Two cylindrical batteries, each 170 mm across and 9.5 kg, slide into an underwater robot from either side, end to end on one level cross axis, and are exchanged after every dive. Four of these parts, twelve a year, steer and carry them between two side plates, whose inner faces stand 256 mm apart; measured from the battery axis, each 10 mm plate has a 171 mm opening, through which a battery slides, and 12 mm through holes for these parts at ±82.2 mm fore and aft and ±53.4 mm up and down. Nothing may stand out of the plates' outer faces, the plates are closed over the parts from the ends, and a lower one may bear 170 N along its length, in silty, slightly acid water.

A battery of 9.5 kg has to slide on this without grease and without being scratched, in water that corrodes metal. Acetal does that, and at twelve a year it is simply turned from bar.

The holes lie 98 mm from the battery axis, so a 25 mm body leaves 98 − 12.5 − 85 = 0.5 mm beside the battery. The plates' openings leave 0.5 mm too, but right under the battery, while the lower guides lie 33° below the level of its axis: it would have to sink 0.5 / sin 33° = 0.9 mm to reach them if they were 25 mm thick too, and would slide on the openings' aluminium edges instead, which can scratch it. The two lower guides are therefore 26 mm thick, as the program builds them; the battery lies on them, and sinks only 0.1 mm by the play of their pins. Until its middle is between the plates, a hand must bear its outer end, or it tips onto the opening's edge. The upper two guides are turned to 25 mm and are otherwise the same; their 0.5 mm keeps the battery from being pinched. A caliper tells the two sizes apart at fitting. Under 170 N spread over 256 mm, the bending stress in a 26 mm guide is 170 × 256 / 8 / 1,726 = 3.2 MPa. The sag is about 0.6 mm at most.

Pins of 11.9 mm at both ends sit in the plates' holes. The shoulders are 254.5 mm apart, which leaves 1.5 mm of end play. The guide needs most of it: per kelvin, acetal grows by about 0.000087 of its length more than aluminium, so 30 K of warming takes 256 × 0.000087 × 30 = 0.67 mm, and long soaking takes about 0.2%, or 0.5 mm. Together that is 1.2 mm: with only 0.4 mm of play the guide could press the plates apart, and with 1.5 mm it has 0.3 mm left. With the guide in the middle, each pin ends 1 mm inside the plate's outer face, and still 0.25 mm inside when the guide lies hard against that plate. Its chamfered tip finds the hole as the second plate comes on.

The model, in FreeCAD:

```python
"""Battery guide, drawn about its own axis: z runs along it, across the robot, and z = 0 is its middle."""

import FreeCAD as App
import Part
from FreeCAD import Vector

SIDE_Y = 138
PLATE_T = 10
FRAME_Y = SIDE_Y - PLATE_T
GUIDE_D = 26  # the two lower guides, on which the batteries lie; the upper two are turned to 25
GUIDE_PIN = 12


def turned(outside):
    """The turned piece, from a (diameter, z) list that runs upward."""
    points = [(0, outside[0][1]), *outside, (0, outside[-1][1]), (0, outside[0][1])]
    section = Part.Face(Part.makePolygon([Vector(d / 2, 0, z) for d, z in points]))
    return section.revolve(Vector(0, 0, 0), Vector(0, 0, 1), 360)


def guide_profile():
    """Four of these carry the batteries; the pins stand in the side plates."""
    pin = GUIDE_PIN - 0.1
    shoulder = FRAME_Y - 0.75  # 1.5 of end play in all, for warming and soaking
    half = [(GUIDE_D, shoulder - 1), (GUIDE_D - 2, shoulder), (pin, shoulder), (pin, SIDE_Y - 2), (pin - 2, SIDE_Y - 1)]
    return [*((d, -z) for d, z in half[::-1]), *half]


profile = guide_profile()

result = turned(profile)
Part.show(result)
```
